Closes a five-pole push-in plug; fingers pull the plug off by it, with up to 50 N. Datum: lower rim z = 0, poles at y = 0, ±5.08, ±10.16.

- Plug body inside: 11.9 x 24.8 mm, centred at x = 2.95, up to z = 9.4. From there to z = 13.8 it fills only x = 1.9 to 8.8. Six ramped studs, 1 mm in diameter and 0.5 mm long, stand on its two long sides at z = 3, y = 0 and ±5.08.
- Pushers: 1.8 x 4.1 mm at x = 2.75, sliding in z, tops at z = 17.4. A step on each, reaching to x = 0.75, must stop at z = 9.4.
- Wires: enter from above against a bar at x = −1.6; insulation up to 3.7 mm, ferrules up to 2.8 mm.
- Marking strip: 3.7 x 25.4 mm, on top at x = 5.8.
- A test probe must reach the spring behind each pusher, at x = 8.2.

Plugs repeat every 15.5 mm: stay within x = −4 to 11.5. V0 plastic, 45,000 a year.

The cover guides wires and pushers and must stay on when someone pulls it. It is one PA6 V0 moulding, 13.5 x 26.6 mm and 15 mm high, with side walls of about 0.7 mm.

Six of the ten eyes of 1.3 mm snap over the body's studs and share a straight pull: 50 / 6 = 8 N each. A pull by the eaves alone, at x = 10.4, falls on the three eyes of that side, 12.4 mm from the others: 50 x 13.7 / 12.4 / 3 = 18 N each.

Eaves and ribs on the +x side stand out 1.6 mm, but in a row fingers don't reach them: the next plug's wall, at x = 15.5 - 3.8 = 11.7, leaves a gap of 0.4 mm. That leaves the short ends. If they were smooth, at a friction of 0.4, a pull of 50 N would take a pinch of 50 / (2 x 0.4) = 63 N, too much for many hands. So both short ends have a lip along the top, 11 mm wide and 1 mm proud from z = 14 to 15, for the fingers to pull under. The lips make the cover 28.3 mm long at the top. They are centred between the two rows of eyes, so a finger under each pulls straight. The mould's side slides, which the eyes need anyway, reach round the ends and form the lips' undersides.

Each wire funnel is 3.8 mm wide at the top for the insulation and narrows to 2.9 mm at z = 9.4, which steers a ferrule onto the bar. Beside it a slot of 2.1 x 4.4 mm guides the pusher. The inside steps up at x = 1.7, and the ledge this leaves at z = 9.4 stops the pusher's step.

Openings of 1 x 2 mm in the top and windows in the side wall let a probe reach the spring. Teeth separate the pushers, and the flat behind them takes the marking strip.

The model, in CadQuery:

```python
"""Plug cover."""

from math import radians, tan
import cadquery as cq

DRAFT = 0.5
PLAY = 0.3
POLES, POLE_PITCH = 5, 5.08
POLE_YS = [(2 - k) * POLE_PITCH for k in range(POLES)]
GAP_YS = [y - POLE_PITCH / 2 for y in POLE_YS[:-1]]
PLUG_LEFT, PLUG_RIGHT, PLUG_L, PLUG_H, EAVES_X = -3.8, 9.7, 26.6, 15, 11.3
BODY_W = 11.9
BODY_L = 24.8
BODY_H = 9.4
BODY_PLAY = 0.2
CEILING = 13.8
PLUG_X, PLUG_W = (PLUG_LEFT + PLUG_RIGHT) / 2, PLUG_RIGHT - PLUG_LEFT
FUNNEL_EDGE, WINDOW_Z, EYE_Z, EYE_D = 1.3, 4.6, 3, 1.3
LIP, LIP_W = 1, 11  # finger lips: height and reach, width
PUSHER_X = 2.75
PUSHER_T = 1.8
PUSHER_W = 4.1


def block(width, depth, x, z, rise):
    """A drafted block from height z, centred on x."""
    return cq.Workplane("XY", origin=(x, 0, z)).rect(width, depth).extrude(rise, taper=DRAFT)


def cover_room():
    """The inside of the plug's cover, stepped up over pushers and springs."""
    slack = BODY_PLAY - 2 * BODY_H * tan(radians(DRAFT))
    left, right = PUSHER_X - (PUSHER_T + PLAY) / 2, PLUG_X + (BODY_W + slack) / 2
    room = block(BODY_W + BODY_PLAY, BODY_L + BODY_PLAY, PLUG_X, 0, BODY_H)
    return room.union(block(right - left, BODY_L + slack, (left + right) / 2, BODY_H, CEILING - BODY_H))


def at_poles(x, z):
    """A workplane at height z with a point at x for each pole."""
    return cq.Workplane("XY", origin=(x, 0, z)).pushPoints([(0, y) for y in POLE_YS])


end = PLUG_L / 2 - 0.15
cover = block(PLUG_W, PLUG_L, PLUG_X, 0, PLUG_H)

# eaves over the ribs
cover = cover.union(
    cq.Workplane("XY", origin=(PLUG_RIGHT, 0, PLUG_H)).rect(2 * (EAVES_X - PLUG_RIGHT), 2 * end).extrude(-0.9)
)
rib = [(PLUG_RIGHT - 0.3, WINDOW_Z - 0.3), (EAVES_X, WINDOW_Z + 2), (EAVES_X, PLUG_H), (PLUG_RIGHT - 0.3, PLUG_H)]
for y in GAP_YS + [end - 0.4]:
    cover = cover.union(cq.Workplane("XZ", origin=(0, y, 0)).polyline(rib).close().extrude(0.4, both=True))

# lips along the top of both short ends, for the fingers to pull under; they leave the marker groove open
cover = cover.union(cq.Workplane("XY", origin=(PLUG_X, 0, PLUG_H)).rect(LIP_W, 2 * (end + LIP)).extrude(-LIP))

# teeth between the pushers
cover = cover.union(
    cq.Workplane("XZ")
    .polyline([(0.8, PLUG_H), (3.8, PLUG_H), (3.7, PLUG_H + 1.6), (1.3, PLUG_H + 1.6)])
    .close()
    .extrude(end, both=True)
)

# marker groove
cover = cover.cut(cq.Workplane("XY", origin=(PLUG_LEFT, 0, 13.1)).box(1.8, PLUG_L, 2))
cover = cover.cut(cover_room())

# pusher guide
cover = cover.cut(at_poles(PUSHER_X, PLUG_H).rect(5, PUSHER_W + PLAY).extrude(2))
cover = cover.cut(at_poles(PUSHER_X, PLUG_H).rect(PUSHER_T + PLAY, PUSHER_W + PLAY).extrude(CEILING - PLUG_H))

# test opening above the spring
cover = cover.cut(at_poles(8.2, PLUG_H).rect(1, 2).extrude(CEILING - PLUG_H))
cover = cover.cut(at_poles(9.3, PLUG_H).circle(1.2).extrude(-0.3))

# test window on the spring's back
cover = cover.cut(at_poles(PLUG_RIGHT, WINDOW_Z).rect(2, 2.1).extrude(1.6))

# eyes through both long walls
cover = cover.cut(
    cq.Workplane("YZ", origin=(PLUG_LEFT - 1, 0, 0))
    .pushPoints([(y, EYE_Z) for y in POLE_YS])
    .circle(EYE_D / 2)
    .extrude(PLUG_W + 2)
)

# funnels for wire to 2.5 mm2: wide for the insulation, then 2.9 for a DIN 46228 ferrule
for y in POLE_YS:
    rings = [
        cq.Wire.makeCircle(
            r,
            cq.Vector(FUNNEL_EDGE - r - (PLUG_H - z) * tan(radians(DRAFT)), y, z),
            cq.Vector(0, 0, 1),
        )
        for r, z in ((1.9, PLUG_H), (1.85, 11.6), (1.45, BODY_H))
    ]
    cover = cover.cut(cq.Workplane(obj=cq.Solid.makeLoft(rings, True)))

result = cover
```
